**Job:** join both ends of an open toothed belt to the moving arm of a laboratory gantry.

**Datum:** the arm's flat mounting face, at the belt's centreline.

- Belt: HTD 3M, 15 mm wide, 3 mm pitch. Its body is 1.18 mm thick and its teeth stand 1.15 mm out of that. The smooth back lies on the mounting face, teeth outward.
- The mounting face is aluminium, 12.7 mm thick and 40 mm long along the belt. It reaches 16 mm below the centreline and 61 mm above.
- The belt's return run passes in front; its teeth are 22 mm from the mounting face.
- Pull: up to 100 N on either end, reversing with each move.
- The belt must come out for replacement with hand tools.
- Dry indoor air.
- 150 a year.

Friction alone would let a reversing belt creep, so the clamp holds it by its teeth. It is a 6 mm plate of 6061, 40 x 32 mm, milled from one side; 150 a year don't repay a mould or die.

Thirteen grooves at 3 mm pitch give each belt end six teeth, with one groove left at the joint. At 100 N each tooth carries 17 N.

The grooves are 2 mm wide, so a 2 mm cutter makes each in one pass. They are 17.6 mm long, because the cutter leaves round ends and the straight part must take the full 15 mm belt. They leave 0.1 mm beyond the teeth's tips.

The channel for the belt's body is 1.08 mm deep, 0.1 mm less than the body. The plate therefore squeezes the belt before it meets the mounting face.

Four 3.4 mm holes for M3 screws lie beside the belt, 24 x 23 mm apart, so the belt isn't pierced. With screw heads the clamp stands 9 mm out, well clear of the return run.

The model, in CadQuery:

```python
"""X belt clamp."""

import cadquery as cq

CLEAR = {2.5: 2.9, 3: 3.4, 4: 4.5, 5: 5.5, 6: 6.6, 8: 9}

X_BELT = (3, 15, 24, 0.8, 0.38, 1.15)


def belt_clamp(belt, slot, screws_along, screws_across):
    """A plate that bridges a belt and holds each of its ends by six teeth; z = 0 is the belt's back."""
    pitch, width, _, back, land, height = belt
    length = 14 * pitch - slot
    channel = cq.Workplane("XY").rect(length, width + 0.6).extrude(back + land - 0.1)
    slots = (
        cq.Workplane("XY")
        .rarray(pitch, 1, 13, 1)
        .slot2D(width + 0.6 + slot, slot, 90)
        .extrude(back + land + height + 0.1)
    )
    return (
        cq.Workplane("XY")
        .rect(length, 2 * (screws_across + 4.5))
        .extrude(6)
        .edges("|Z")
        .fillet(2)
        .cut(channel)
        .cut(slots)
        .faces(">Z")
        .workplane(origin=(0, 0, 0))
        .rarray(2 * screws_along, 2 * screws_across, 2, 2)
        .hole(CLEAR[3])
    )


result = belt_clamp(X_BELT, 2, 12, 11.5)
```
